A small pan and tilt mount uses a standard hobby servo, shaft up, as its base. This piece supports one end of the servo on a plate; the same piece serves both ends. We need 400 a year.

Datum: on the plate, below the middle of the case's end face; x away from the case, y across.

- The servo's flange rests at z = 29.5 mm and reaches x = 7.05. Its two 4.4 mm holes are at x = 4.55, y = ±5.
- The servo's case is 20 mm wide, and its underside is at z = 2.8 mm.
- At one end, a flat lead of three 1.3 mm wires leaves at y = 0, z = 8.5, through a grommet 7 wide, 4 high and 4.5 long. It must come out at plate level to one side, bent no tighter than three wire diameters.
- An M3 screw comes up through the plate, wherever suits you.
- Stay within x = 19 and 25 mm of width.
- Pushes on the head put up to 55 N sideways on one flange and tip the base across its width with 3.1 N m; allow for one foot taking all of that.
- Use is indoors and dry.

At 400 a year a mould is hard to repay, so the foot is printed in PETG. It lies on its side, so the layers run from sole to flange and the tipping load pulls along them, not between them.

The block is 20 mm wide and tapers from a nominal 14 mm at the sole to 8.3 mm on top. It stands 0.3 mm off the case. Two 5 mm seats on top take M4 heat-set inserts.

The sole has a 4 mm seat for an M3 insert, 6 mm off the centreline. Its lever from the far edge is 15.6 mm, so 3.1 N m pulls about 200 N. Over a 5 mm long insert that is 3.2 MPa of shear.

That is for tipping away from the insert. Toward it the lever is only 3.6 mm, so this foot alone would see about 860 N and 13.7 MPa, too much to rely on. As drawn, the foot therefore misses the need that one foot can take the whole moment. The foot at the other end stands turned half round and has the 15.6 mm lever just then, but how much reaches it depends on the give of the servo's flanges.

The insert must move to the centreline, behind the lead's fold: to x = 13 in the program, in a toe 8 mm high that carries the sole out to x = 17.5. The lever is then 9.6 mm either way, which gives about 320 N and 5.1 MPa. Both feet must be screwed down in any case.

The lead meets the foot head-on. A 4.8 mm channel folds it back on a 22.5° slant at a 4 mm radius, just over three wire diameters, and leads it out at one lower corner. A 1 mm floor keeps the fold off the plate. The insert sits on the other side.

The model, in OpenSCAD:

```openscad
// Foot. The origin is on the sole, in the middle of the edge next to the servo: 0.3 mm further out in x than the brief's datum.

$fn = 96;
eps = 0.01;

CASE_L = 40.4;
CASE_DOWN = 26.7;
FLANGE_PITCH_X = 49.5;
FLANGE_PITCH_Y = 10;
LEAD_Z = 5.7 - CASE_DOWN;
GROMMET_L = 4.5;
GROMMET_W = 7;
WIRE_D = 1.3;
LEAD_IN = 0.4;  // chamfer of the foot's side edges
FOOT_H = 29.5;
FOOT_W = 20;
FOOT_TOP = 8.3;
FOOT_SOLE = 14;
FOOT_R = 1.2;
FOOT_GAP = 0.3;  // to the servo's case
FOOT_X = CASE_L / 2 + FOOT_GAP;
FOOT_SCREW_X = FLANGE_PITCH_X / 2 - FOOT_X;
FLANGE_INSERT_D = 5;
FOOT_HOLE_DEPTH = 10;
PLATE_SCREW = [8, 6];  // M3 fixing to the plate, beside the lead's channel
PLATE_HOLE_DEPTH = 6.5;
INSERT_D = 4;
CHANNEL_W = 4.8;
CHANNEL_FLOOR = 1;
CHANNEL_TOP = 11;
OUTLET_TOP = 2.8;
FOLD_SKEW = 22.5;
FOLD_PLAY = 0.4;
FOLD_X = GROMMET_L - FOOT_GAP;
FOLD_R = (FOOT_H + LEAD_Z - CHANNEL_FLOOR - WIRE_D / 2) / 2;
FOLD_ADVANCE = PI * FOLD_R * tan(FOLD_SKEW);
OUTLET_L = 6;  // of the floor; past it the lead drops to the plate
FOOT_HOLES = [for (j = [-1, 1]) [FOOT_SCREW_X, j * FLANGE_PITCH_Y / 2]];

// y is the fold's axis
module fold() {
    translate([FOLD_X, 0, FOOT_H + LEAD_Z - FOLD_R])
        rotate([0, 0, FOLD_SKEW])
            children();
}

// x is the lead's way out
module outlet() {
    fold()
        translate([0, -FOLD_ADVANCE, -FOLD_R])
            rotate([0, 0, 180 + FOLD_SKEW])
                children();
}

// Profile of the channel's round end, across the fold's axis
module channel_end() {
    fold_end = FOLD_R + WIRE_D / 2 + FOLD_PLAY;
    height = CHANNEL_TOP - CHANNEL_FLOOR;
    translate([fold_end, -FOLD_R - WIRE_D / 2])
        hull() {
            translate([-FOOT_W, 0])
                square([FOOT_W - FOLD_R, height]);
            for (y = [FOLD_R, height - FOLD_R])
                translate([-FOLD_R, y])
                    circle(r = FOLD_R);
        }
}

// Room for the pan lead. It is open toward the servo, and its round end turns the lead as the foot slides on.
module lead_channel() {
    mouth = GROMMET_W / 2 + FOOT_GAP;

    intersection() {
        translate([-eps, 0, 0])
            rotate([90, 0, 90])
                linear_extrude(FOOT_SOLE + 2 * eps)
                    polygon([
                        [CHANNEL_W / 2, CHANNEL_FLOOR],
                        [CHANNEL_W / 2, CHANNEL_TOP],
                        [-mouth, CHANNEL_TOP],
                        [-FOOT_W / 2, OUTLET_TOP],
                        [-FOOT_W / 2 - eps, OUTLET_TOP],
                        [-FOOT_W / 2 - eps, CHANNEL_FLOOR]
                    ]);
        fold()
            rotate([90, 0, 0])
                linear_extrude(2 * FOOT_W, center = true)
                    channel_end();
        // straight wall along the lead's way out
        outlet()
            translate([-FOOT_W, CHANNEL_W / 2 - 2 * FOOT_W, -FOOT_W])
                cube(2 * FOOT_W);
    }

    // drop to the plate
    outlet()
        translate([OUTLET_L, -CHANNEL_W / 2, -CHANNEL_FLOOR - WIRE_D])
            cube([FOOT_W / 2, CHANNEL_W, CHANNEL_FLOOR + WIRE_D]);

    // room for the grommet
    grommet_h = 2 * (CHANNEL_TOP - FOOT_H - LEAD_Z);
    translate([-eps, -mouth, CHANNEL_TOP - grommet_h])
        cube([GROMMET_L + eps, 2 * mouth, grommet_h]);
}

module side(inset = 0) {
    offset(r = FOOT_R - inset)
        offset(delta = -FOOT_R)
            polygon([[0, 0], [FOOT_SOLE, 0], [FOOT_TOP, FOOT_H], [0, FOOT_H]]);
}

module body() {
    rotate([90, 0, 0])
        hull() {
            linear_extrude(FOOT_W - 2 * LEAD_IN, center = true)
                side();
            linear_extrude(FOOT_W, center = true)
                side(LEAD_IN);
        }
}

difference() {
    body();
    lead_channel();
    // seats of the heat-set inserts: two for the flange screws, one for a screw from the plate
    for (p = FOOT_HOLES)
        translate([p[0], p[1], FOOT_H - FOOT_HOLE_DEPTH])
            cylinder(d = FLANGE_INSERT_D, h = FOOT_HOLE_DEPTH + eps);
    translate([PLATE_SCREW[0], PLATE_SCREW[1], -eps])
        cylinder(d = INSERT_D, h = PLATE_HOLE_DEPTH + eps);
}
```
